A slanting guard, 1.5 mm thick, closes a sprayer's tail; this part holds its left edge and fills the side behind it, 200 a year. Measure down the guard from the body's lower edge, forward at right angles from its outer face, and inboard from the side plate's outer face. The guard's M6 screw is 168 mm down and 18 mm inboard. Two M4 screws for its keeper are 46 and 90 mm down, 12 mm inboard. The side plate offers M6 threads 59 and 100 mm down, 23 to 24 mm forward. A bearing flange of 58 mm radius is centred 215 mm down and 99 mm forward. A fender starts about 155 mm forward, 40 to 65 mm down; gaps to it should stay under 20 mm. Its edge runs on to 127 mm down, 137 mm forward, with the side plate behind it. Knocks reach 300 N at the guard's screw, among mud and spray.

The guard and the side plate stand at right angles, so one bend joins them. I laser-cut the part from 3 mm DC01 and fold a 35 mm flange that lies behind the guard. A knock of 300 N at the screw, 18 mm from the bend, gives 300 × 18 / (60 × 3² / 6) = 60 MPa if 60 mm of the flange carries it.

The web lies on the outside of the side plate, with two 6.6 mm holes for its M6 threads. Near the top it reaches 150 mm forward, which closes the side to within about 17 mm of the fender. From there its lower edge slants back to 18 mm at the foot and passes the bearing flange with about 8 mm to spare. Along this slant the gap to the fender widens, to about 40 mm at the fender's foot; there only the side plate closes the side. That misses the 20 mm. The web's edge must first follow the fender to a corner 120 mm down, 122 mm forward, then turn back and join the slant 140 mm down, 75 mm forward: the gap then stays within about 17 mm, and the bearing flange keeps its 8 mm.

The flange has a 9 mm hole and two 6 mm holes for rivet nuts, so the guard and keeper screws go in from outside.

CAD program (build123d, mm):

```python
"""Left cheek. x runs from the sprayer's middle, with the side plate's outer face at -354; y runs up the guard from the body's lower edge, and z outward from the guard's outer face."""

import math
from build123d import *

SIDES = (-1, 1)  # left, right
DOWN = (0, 0, -1)
RIGHT = (1, 0, 0)
CLEAR = {3: 3.4, 4: 4.5, 5: 5.5, 6: 6.6, 8: 9, 10: 11, 12: 13.5}  # clearance holes, ISO 273
RIVET_NUT = {4: (6, 15), 6: (9, 11), 8: (11, 14)}  # hole and length; thin walls take these in place of a thread, and the M4 has a closed end
HULL_X = 354
FLOOR_Z = 427
T = 1.5  # covers
SEAM_Y = (670, 94, -410)
TAIL = (46, 32, 222)  # from the seam: side strip, top strip, end face
TAIL_Y = SEAM_Y[2] - TAIL[2]
GUARD_Y = -584
GUARD_Z = 222
GUARD_SCREW_X, GUARD_SCREW_DOWN, KEEPER_X, KEEPER_DOWN, KEEPER_PITCH = 336, 168, 342, 68, 44
CHEEK_T, CHEEK_SCREWS = 3, ((-596, 375), (-586, 335))


def facing(point, way, x_dir=None):
    """A place at point, with its z along way."""
    return Plane(origin=point, z_dir=way, x_dir=x_dir).location


def outline(points, plane=Plane.XY):
    """A face through (u, v) or (u, v, corner radius)."""
    if sum(a[0] * b[1] - a[1] * b[0] for a, b in zip(points, points[1:] + points[:1])) < 0:
        points = points[::-1]
    with BuildSketch(plane) as sketch:
        Polygon(*[p[:2] for p in points], align=None)
        for u, v, *r in points:
            if r and r[0]:
                fillet(sketch.vertices().sort_by_distance((u, v, 0))[0], r[0])
    return sketch.sketch


def boss(points, way, d, length, mode=Mode.ADD):
    with Locations(*[facing(p, way) for p in points]):
        Cylinder(d / 2, length, align=(Align.CENTER, Align.CENTER, Align.MIN), mode=mode)


def drill(points, way, d, depth):
    boss(points, way, d, depth, Mode.SUBTRACT)


def strip(line, t, plane, r=None):
    """The section of a bent sheet: one face follows line, and the metal lies to its left."""
    r, near, far = r or t, [], []
    for k, p in enumerate(line):
        ways = [(Vector(b) - Vector(a)).normalized() for a, b in zip(line, line[1:])][max(k - 1, 0):k + 1]
        a, b = ways[0], ways[-1]
        mitre = Vector(-a.Y - b.Y, a.X + b.X) * (t / (1 + a.dot(b)))
        radii = (0, 0) if len(ways) == 1 else (r + t, r) if a.cross(b).Z > 0 else (r, r + t)
        near.append((*p, radii[0]))
        far.append((p[0] + mitre.X, p[1] + mitre.Y, radii[1]))
    return outline(near + far[::-1], plane)


GUARD_L = math.hypot(GUARD_Y - TAIL_Y, FLOOR_Z - GUARD_Z)
GUARD_PLANE = Plane(origin=(0, TAIL_Y, FLOOR_Z), x_dir=RIGHT, z_dir=(0, GUARD_Z - FLOOR_Z, TAIL_Y - GUARD_Y))  # z outward, y up
GUARD_HOLES = [((s * GUARD_SCREW_X, -GUARD_SCREW_DOWN), 6) for s in SIDES] + [((s * KEEPER_X, k * KEEPER_PITCH / 2 - KEEPER_DOWN), 4) for s in SIDES for k in SIDES]


def make_right_cheek():
    """In the tail guard's plane: its flange lies behind the guard, its web on the side plate."""
    x, top, foot = HULL_X + CHEEK_T, -6, -GUARD_L
    with BuildPart() as cheek:
        extrude(strip([(x - 35, -T - CHEEK_T), (HULL_X, -T - CHEEK_T), (HULL_X, -150)], CHEEK_T, Plane.XZ.offset(-top)), top - foot)
        extrude(outline([(top, 0), (top, -60), (top - 34, -150), (top - 60, -134), (foot, -18), (foot, 0)], Plane.YZ), x, mode=Mode.INTERSECT)
        for (u, v), d in GUARD_HOLES:
            drill([(abs(u), v, -T)], DOWN, RIVET_NUT[d][0], CHEEK_T)
        drill([GUARD_PLANE.to_local_coords(Vector(HULL_X, y, z)) for y, z in CHEEK_SCREWS], RIGHT, CLEAR[6], CHEEK_T)
    return cheek.part


part = make_right_cheek()

with BuildPart() as other:
    add(part.mirror(Plane.YZ))

result = other.part
```
